In a 35 kV expulsion fuse, the arc burns inside a fibre liner, and the gas it makes blows out at the bottom. An outer tube must contain the liner, carry the holder's fittings and insulate between them. Heights count from the tube's lower seat.

- Liner: 20 mm outside, 15 mm bore, as long as the tube. No gap may remain round it.
- Bronze collars, bored 30.2 mm: one from 0 to 39 mm, two from 710 to 780 mm, where the top one has its end stop.
- Each collar has a 3 mm cross hole for a pin, passing 15 mm from the tube's axis: in front at 4 mm, behind at 732 and 764 mm.
- Gas thrust: 2.7 to 5.3 kN, estimated.
- Blow when the fallen holder meets its stop: up to 140 N·m at the lower collar, estimated.
- Sun, rain and frost for decades.
- 2,400 a year.

Metal can't bridge the two ends, so the tube is glass cloth and epoxy. It is wound straight over the liner and cured with it, which leaves no gap for gas to enter.

The outside is 30 mm, turned where the collars sit. That leaves 0.1 mm all round for adhesive. The wall is 5 mm.

Gas: 5.3 kN on the 15 mm bore is about 30 MPa. Without help from the liner, the wall sees 30 x (15² + 10²) / (15² - 10²) = 78 MPa around at its inner face. Blow: 140 N·m on 2,127 mm³ gives 66 MPa in bending. Both are moderate for glass-epoxy, but the loads are estimates, so a type test must confirm them.

If the bond ages, the pins still keep the collars from slipping or turning in handling. Their holes run along the tube's surface and cut only half-round notches, 1.5 mm deep. So 3.5 mm of wall remains, and no hole opens into the liner. They are drilled through the bonded collars, so that both halves line up.

The pins can't hold the gas thrust. Below the lower notch only 2.5 mm of tube is left, about 13 mm wide, so even 2.7 kN gives 2,700 / (2.5 x 13) = 83 MPa of shear along the layers, and it would tear out. The bond must carry the thrust: on the top collar's 25 mm socket, 5,300 / (π x 30 x 25) = 2.2 MPa, which is little for sound epoxy. The type test must therefore include aged holders, and a holder with a loose collar must be scrapped.

With a length of 780 mm, 671 mm stays bare between the collars as insulation. Paint shields the epoxy from sunlight.

CAD program (build123d, mm):

```python
"""Fuse tube."""

from build123d import *

TUBE_D = 30
LINER_D = 20
FOOT_Z = -441
LIP_T = 3
FERRULE_Z = 317
SOCKET_H = 25
TUBE_Z = FOOT_Z + LIP_T
TUBE_L = FERRULE_Z + SOCKET_H - TUBE_Z
PULL_H = 45
PIN_D = 3
PIN_X = TUBE_D / 2
PULL_PIN_Z, FOOT_PIN_Z = 22, 7
TOP_PIN_Z = 9
NOTCHES = [(PIN_X, FOOT_PIN_Z - LIP_T), (-PIN_X, FERRULE_Z - PULL_H + PULL_PIN_Z - TUBE_Z), (-PIN_X, FERRULE_Z + TOP_PIN_Z - TUBE_Z)]


def turned(*profile):
    with BuildPart() as part:
        with BuildSketch(Plane.XZ):
            Polygon(*profile, align=None)
        revolve(axis=Axis.Z)
    return part.part


def tube(outside, inside, length):
    return turned((inside / 2, 0), (outside / 2, 0), (outside / 2, length), (inside / 2, length))


with BuildPart() as shell:
    add(tube(TUBE_D, LINER_D, TUBE_L))
    with Locations(Plane.XZ), Locations(NOTCHES):  # the cross pins' keyways, drilled through the bonded collars
        Hole(PIN_D / 2)

result = shell.part
```
